- Top edge member of a welding table, along its 1,500 mm side. It carries the steel top and holds the upper pivots of two doors.
- Datum: middle of the length, and the outer face.
- Posts, 50 x 50 mm, stand below at ±440 and ±725 mm and end 50 mm under the top. Members of the same height meet both ends at right angles; the table's corners are at ±750 mm.
- The top is held by M8 countersunk screws at ±190 and ±560 mm, 25 mm in from the outer face.
- From below: M6 door pivots at ±398 mm, 18 mm in; a door catch on two M4 screws at ±35 mm, 37 mm in.
- Load: 1,500 N midway between the inner posts, from a fixture and a person on the edge.
- Indoors, with dust and spatter. 200 a year.

A straight member with right-angled corners suits sawn S235 box tube, 50 x 50 x 4 mm. Over the 830 mm between post faces, 1,500 N gives 311 N m. With a section modulus of 9.8 cm³, rounded corners included, that is 32 MPa, and the rail sags about 0.35 mm.

Both ends are mitred, so the outer face is 1,500 mm long, the inner one 1,400 mm, and no open tube end shows at the table's corners.

A 4 mm wall is too thin for a good M8 or M6 thread. The top's screws and the door pivots therefore get holes for countersunk rivet nuts, 11 and 9 mm, which sit flush. The lightly loaded catch makes do with M4 threads in the wall.

The lower holes are drilled in the loose tube, while its underside is easy to reach. The four upper ones wait until the frame is welded, because shrinkage would move them away from the top's holes.

The model, in CadQuery:

```python
"""Side rail, about the middle of its tube: x runs along it, the outer face is at y = 25, and z is up."""

import cadquery as cq

RIVET_NUT = {4: (6, 10.5, 4.5), 5: (7, 12.5, 5.5), 6: (9, 14.5, 6.5), 8: (11, 17, 8)}  # hole, length, thread at its far end
TABLE_X = 750
BAY_Y = 415
RAIL_W, RAIL_H, RAIL_WALL, RAIL_R = 50, 50, 4, 6
EDGE_X = TABLE_X - RAIL_W / 2
PANEL_DEPTH = 22
PANEL_INSET = 7
PIVOT_X = BAY_Y - 6 - PANEL_DEPTH / 2  # the doors turn on pivots inside them
CATCH, CATCH_SCREWS = (90, 16, 12), (70, 0)
TOP_SCREWS_X = (-560, -190, 190, 560)


def underside(y):
    """A workplane on the bottom face, looking down."""
    return cq.Workplane(cq.Plane(origin=(0, y, -RAIL_H / 2), xDir=(1, 0, 0), normal=(0, 0, -1)))


def nut_hole(places, d, wall):
    """For a countersunk rivet nut."""
    hole = RIVET_NUT[d][0]
    return places.cskHole(hole, hole + 2, 90, depth=wall)


def box_tube(w, h, wall, r, half):
    """Box tube along x; its mitred ends are longer on the +y side."""
    length = 2 * (half + w)
    bore = (
        cq.Workplane("XY")
        .box(length + 2 * w, w - 2 * wall, h - 2 * wall)
        .edges("|X")
        .fillet(r - wall)
    )
    mitred = (
        cq.Workplane("XY")
        .polyline([(-half + w, -w), (half - w, -w), (half + w, w), (-half - w, w)])
        .close()
        .extrude(h, both=True)
    )
    return cq.Workplane("XY").box(length, w, h).edges("|X").fillet(r).cut(bore).intersect(mitred)


PIVOT_Y = RAIL_W / 2 - PANEL_INSET - PANEL_DEPTH / 2
CATCH_Y = RAIL_W / 2 - PANEL_INSET - PANEL_DEPTH - CATCH[1] / 2

rail = box_tube(RAIL_W, RAIL_H, RAIL_WALL, RAIL_R, EDGE_X)

top = cq.Workplane("XY", origin=(0, 0, RAIL_H / 2))
rail = nut_hole(rail.copyWorkplane(top).pushPoints([(x, 0) for x in TOP_SCREWS_X]), 8, RAIL_WALL)
rail = nut_hole(
    rail.copyWorkplane(underside(PIVOT_Y)).pushPoints([(-PIVOT_X, 0), (PIVOT_X, 0)]), 6, RAIL_WALL
)
rail = (
    rail.copyWorkplane(underside(CATCH_Y))
    .pushPoints([(-CATCH_SCREWS[0] / 2, 0), (CATCH_SCREWS[0] / 2, 0)])
    .hole(4, RAIL_WALL)
)

result = rail
```
